Between a gearbox cover and its electric motor, this piece holds the motor and the input shaft's bearings on one axis. Zero is the cover's face; plus is towards the motor.
- Cover: bore 90 H7, sealed by an 85 x 3 O-ring; four M10 screws at 104 mm square.
- Front ball bearing 72 x 19 mm, from −31 to −12; 4 kN radial; it must be free to float endways.
- Shaft seal 72 x 10, from +25 to +35.
- Rear ball bearing 80 x 18, from +44 to +62; 1.2 kN radial and 0.7 kN thrust either way.
- Motor face at +130.5: IEC B5 flange of 250 mm, register 180 x 4.5 mm, four M12 on 215 mm.
- A lock nut inside the gearbox limits the inner end to −36.
- The shaft with its rear bearing goes in from the motor side.
- Oil, dust; 3,000 a year.

Everything depends on the two bearing seats and the motor register sharing an axis. I let the bores step up from the inner end: a 65 mm lip, then 72, 80 and the 180 mm register. All open towards the motor, so one chucking cuts them.

Cast iron, sand cast, suits the ribbed bell shape. The neck is 96 mm outside, which leaves 8 mm round the rear seat, and four 6 mm ribs stiffen it towards the bell.

The front bearing sits between the lip and a circlip with 0.3 mm to spare each way, so it floats. The rear one is held between a shoulder and its circlip and takes the thrust.

The spigot ends at −34, 2 mm clear of the lock nut, and carries the O-ring groove. The motor flange is 15 mm thick, with bosses behind the M12 holes that make 20 mm. The holes are drilled 18 mm deep at full diameter. A 118° drill's point adds 3 mm, so it breaks through the boss by about 1 mm. That does no harm: it comes out in the open behind the flange, outside the bell and clear of the oil.

The part in CadQuery (millimetres):

```python
"""Motor adapter, about the input axis. x is up; z runs towards the motor from the gearbox's output axis, so the cover's face, zero in the text, lies at z = 226."""

import cadquery as cq

SEAL_LEAD, BEARING_LEAD = 0.5, 1  # lead-ins of the bores
COVER_OUT = 226
COVER_W = 78.5
BLOCK_LOW, BLOCK_TOP, BLOCK_BEVEL = -62, 90, (22, 13)
INPUT_UP = 17.5  # input axis above the output axis
NOSE_D, SPIGOT_FIT_D, NOSE_END, ORING_AT, ORING_GROOVE = 90, 89.96, 192, 219, (85.2, 4)
ADAPTER_SQUARE = 104
PLATE_OUT, NECK_D, BELL_FRONT, BELL_D, STEP_AT, STEP_D = 237, 96, 289, 172, 333, 200
FLANGE_BACK, MOTOR_FACE = 341.5, 356.5
FLANGE_D, MOTOR_PCD, REGISTER_D, REGISTER_DEPTH, MOTOR_TAP_DEPTH = 250, 215, 180.03, 4.5, 15  # IEC 100/112 B5: register 180 G7, four M12
FRONT_BORE, REAR_BORE, BELL_FLOOR = 72, 80, 308
LIP_D, FLOAT = 65, 0.3  # the front bearing floats between a lip and a circlip
FRONT_AT = 195
REAR_AT = 270
BEARING_6306, BEARING_6208 = (30, 72, 19), (40, 80, 18)
DIN472 = {72: (2.5, 75, 2.65, 6.4, 7.8), 80: (2.5, 83.5, 2.65, 7, 8.5), 100: (3, 103.5, 3.15, 8.4, 9.2)}  # thickness, groove, its width, ring, lug
TAP_DRILL = {8: 6.8, 10: 8.5, 12: 10.2}
FRONT_TO, REAR_TO = FRONT_AT + BEARING_6306[2], REAR_AT + BEARING_6208[2]
ADAPTER_GROOVES = ((REAR_BORE, REAR_TO), (FRONT_BORE, FRONT_TO + FLOAT))
ADAPTER_SCREWS = [(INPUT_UP + u * ADAPTER_SQUARE / 2, v * ADAPTER_SQUARE / 2) for u, v in ((1, 1), (-1, 1), (-1, -1), (1, -1))]


def turned(profile):
    """A solid of revolution about z from (radius, z) corners; a third number rounds that corner."""
    points = [p[:2] for p in profile]
    half = cq.Sketch().polygon(points + points[:1])
    for r, z, radius in (p for p in profile if len(p) == 3):
        half = half.vertices(cq.selectors.NearestToPointSelector((r, z, 0))).fillet(radius).reset()
    return cq.Workplane("XZ").placeSketch(half).revolve(360, (0, 0, 0), (0, 1, 0))


def sleeve(bore, outside, start, length):
    return turned([(bore / 2, start), (outside / 2, start), (outside / 2, start + length), (bore / 2, start + length)])


def block_section(grow=0):
    """The bevelled square of the cover's raised block and of the adapter's plate."""
    low, top, w, (up, across) = BLOCK_LOW - grow, BLOCK_TOP + grow, COVER_W + grow, BLOCK_BEVEL
    half = [(top, w - across), (top - up, w), (low + up, w), (low, w - across)]
    return half + [(u, -v) for u, v in half[::-1]]


def adapter_outside():
    neck, bell, step, rim, nose = NECK_D / 2, BELL_D / 2, STEP_D / 2, FLANGE_D / 2, SPIGOT_FIT_D / 2
    adapter = turned([(0, NOSE_END), (nose - 1, NOSE_END), (nose, NOSE_END + 2), (nose, PLATE_OUT), (neck, PLATE_OUT), (neck, BELL_FRONT + 11, 4), (bell - 20, BELL_FRONT + 11, 3),
                      (bell - 17, BELL_FRONT, 5), (bell, BELL_FRONT, 12), (bell + 1, STEP_AT, 6), (step, STEP_AT, 3), (step + 1, FLANGE_BACK, 3), (rim, FLANGE_BACK), (rim, MOTOR_FACE - 0.5), (rim - 0.5, MOTOR_FACE), (0, MOTOR_FACE)])
    plate = (
        cq.Workplane("XY", origin=(-INPUT_UP, 0, COVER_OUT))
        .polyline(block_section(0.5))
        .close()
        .extrude(PLATE_OUT - COVER_OUT)
    )
    adapter = adapter.union(plate)
    for plane, high in (("XZ", 81), ("YZ", 57)):  # ribs on the neck
        rib = (
            cq.Workplane(plane)
            .polyline([(-57, PLATE_OUT - 2), (57, PLATE_OUT - 2), (high, BELL_FRONT + 14), (-high, BELL_FRONT + 14)])
            .close()
            .extrude(3, both=True)
            .edges()
            .fillet(1.5)
        )
        adapter = adapter.union(rib)
    for start, inner, outer, draft in ((311, bell - 5, 95, 5), (334, step - 3, rim + 2, 20)):  # lugs on bell and flange
        lug = (
            cq.Workplane("XY", origin=((inner + outer) / 2, 0, start))
            .placeSketch(cq.Sketch().rect(outer - inner, 16).vertices().fillet(2))
            .extrude(FLANGE_BACK + 1 - start, taper=-draft)
        )
        for angle in (0, 90, 180, 270):
            adapter = adapter.union(lug.rotate((0, 0, 0), (0, 0, 1), angle))
    adapter = adapter.cut(sleeve(2 * rim, 3 * rim, STEP_AT, MOTOR_FACE - STEP_AT))
    boss = turned([(0, 0), (8, 0, 2), (10.5, 6), (0, 6)])
    bosses = (
        cq.Workplane("XY", origin=(0, 0, FLANGE_BACK - 5))
        .polarArray(MOTOR_PCD / 2, 45, 360, 4)
        .eachpoint(lambda loc: boss.val().moved(loc))
    )
    return adapter.union(bosses)


def adapter_room():
    """The bearing seats, the hollow of the bell and the motor's register"""
    front, rear, bell, register = FRONT_BORE / 2, REAR_BORE / 2, BELL_D / 2 - 8, REGISTER_D / 2
    lip, floor = LIP_D / 2, MOTOR_FACE - REGISTER_DEPTH
    return turned([(0, NOSE_END), (lip, NOSE_END), (lip, FRONT_AT - FLOAT), (front, FRONT_AT - FLOAT),
                   (front, REAR_AT - 3 * SEAL_LEAD), (front + SEAL_LEAD, REAR_AT), (rear, REAR_AT), (rear, BELL_FLOOR - 2 * BEARING_LEAD),
                   (rear + BEARING_LEAD, BELL_FLOOR), (bell, BELL_FLOOR, 5), (bell + 2, floor), (register, floor), (register, MOTOR_FACE), (0, MOTOR_FACE)])


adapter = adapter_outside().cut(adapter_room())
for d, start in ADAPTER_GROOVES:
    adapter = adapter.cut(sleeve(0, DIN472[d][1], start, DIN472[d][2]))
adapter = adapter.cut(sleeve(ORING_GROOVE[0], NOSE_D, ORING_AT - ORING_GROOVE[1] / 2, ORING_GROOVE[1]))
adapter = (
    adapter.copyWorkplane(cq.Workplane("XY", origin=(-INPUT_UP, 0, PLATE_OUT)))
    .pushPoints(ADAPTER_SCREWS)
    .hole(11, 12)
)
adapter = (
    adapter.copyWorkplane(cq.Workplane("XY", origin=(0, 0, MOTOR_FACE)))
    .polarArray(MOTOR_PCD / 2, 45, 360, 4)
    .hole(12, MOTOR_TAP_DEPTH)
    .polarArray(MOTOR_PCD / 2, 45, 360, 4)
    .hole(TAP_DRILL[12], MOTOR_TAP_DEPTH + 3)
)

result = adapter
```
